We need a support for the upper clamp of a robot's main cable bundle. The support and everything near it turn together; the wires below the clamp twist.

Take the upright axis at the deck's machined face as datum, z up. The deck has two M5 threads at x = −82 and −56, y = −6, and is flat from x = −94. The clamp is a bought cushioned clip, 12 mm wide, for a 30 mm rubber neck, centred on the axis at z = 153. Its foot lies 17.8 mm from the axis and its single M5 screw 23 mm to the side.

Keep clear of a rubber sleeve and its hose clip, within 42 mm of the axis up to z = 32. From there the sleeve tapers to the 30 mm neck at z = 133. A motor begins at y = 43, and a casting at x = 23. The wires may pull with 50 N in any direction. Oil mist and some coolant reach this place. Yearly number: 1,500.

The clamp sits on the axis, but the sleeve fills the space below it, so the support has to stand beside the sleeve and reach over at the top. The screws' positions put the mast at x = −92 to −46, outside the hose clip.

One blank of 5 mm S235 does it, laser-cut and bent once. The foot and mast are 46 mm wide. The top 30 mm runs on as a flag to x = 14, behind the clamp, with a 10 mm radius in the corner below it. The mast's front face is at y = 17.8, where the clip's foot needs it. Its back is at 22.8, 20 mm from the motor.

A 50 N pull toward the motor bends the mast with about 7,400 N mm. Over a section modulus of 192 mm³ that is 39 MPa. The clip's M5 thread is tapped into the flag, so one person can close the clamp from the front. The bracket is zinc-plated.

CAD program (FreeCAD, mm):

```python
"""Turret bracket. x and y are the brief's; z = 0 lies 412 mm below the deck's machined face."""

import math
import FreeCAD as App
import Part
from FreeCAD import Vector

CLEARANCE = {3: 3.4, 4: 4.5, 5: 5.5, 6: 6.6, 8: 9, 10: 11, 12: 13.5, 14: 15.5, 16: 17.5}
BRACKET_THICK, BRACKET_BEND = 5, 5
TURRET_CLIP_Z = 565
DECK = 412
BOOT_WALL = 2.5
TURRET_BRACKET_SCREWS = ((-82, -6), (-56, -6))
MAIN_BUNDLE = 25
BOOT_NECK = round(MAIN_BUNDLE + 2 * BOOT_WALL)
CLIP_WALL = 2.8


def clip_reach(bundle):
    """From the bundle in a P-clip to its screw."""
    return bundle / 2 + 8


def bent(x, y0, y1, z0, z1, thickness, radius, length):
    """A strip of one thickness with a round square bend, standing on its side."""
    outer = radius + thickness
    yc, zc = y1 - outer, z0 + outer
    c = math.sqrt(0.5)
    edges = [
        Part.LineSegment(Vector(x, y0, z0), Vector(x, yc, z0)),
        Part.Arc(Vector(x, yc, z0), Vector(x, yc + outer * c, zc - outer * c), Vector(x, y1, zc)),
        Part.LineSegment(Vector(x, y1, zc), Vector(x, y1, z1)),
        Part.LineSegment(Vector(x, y1, z1), Vector(x, y1 - thickness, z1)),
        Part.LineSegment(Vector(x, y1 - thickness, z1), Vector(x, y1 - thickness, zc)),
        Part.Arc(Vector(x, y1 - thickness, zc), Vector(x, yc + radius * c, zc - radius * c), Vector(x, yc, z0 + thickness)),
        Part.LineSegment(Vector(x, yc, z0 + thickness), Vector(x, y0, z0 + thickness)),
        Part.LineSegment(Vector(x, y0, z0 + thickness), Vector(x, y0, z0)),
    ]
    return Part.Face(Part.Wire([e.toShape() for e in edges])).extrude(Vector(length, 0, 0))


FLAG_HALF, MAST_WIDTH, MAST_FILLET = 15, 46, 10
TURRET_CLIP_FACE = BOOT_NECK / 2 + CLIP_WALL
MAST_Y = TURRET_CLIP_FACE + BRACKET_THICK
BRACKET_X = -92

bracket = bent(BRACKET_X, -16, MAST_Y, DECK, TURRET_CLIP_Z + FLAG_HALF, BRACKET_THICK, BRACKET_BEND, 106)

# The space beside the mast and below the flag
mast_x, flag_z = BRACKET_X + MAST_WIDTH, TURRET_CLIP_Z - FLAG_HALF
space = Part.makeBox(60 - mast_x, 50, flag_z - (DECK - 20), Vector(mast_x, -20, DECK - 20))
corner = [e for e in space.Edges
          if abs(e.CenterOfMass.x - mast_x) < 1e-3 and abs(e.CenterOfMass.z - flag_z) < 1e-3]
space = space.makeFillet(MAST_FILLET, corner)

# Deck screws
holes = [Part.makeCylinder(CLEARANCE[5] / 2, BRACKET_THICK + 2, Vector(x, y, DECK - 1))
         for x, y in TURRET_BRACKET_SCREWS]

# M5 thread for the clip screw
holes.append(Part.makeCylinder(5 / 2, BRACKET_THICK + 2,
                               Vector(-clip_reach(BOOT_NECK), TURRET_CLIP_FACE - 1, TURRET_CLIP_Z),
                               Vector(0, 1, 0)))

result = bracket.cut([space] + holes)
Part.show(result)
```
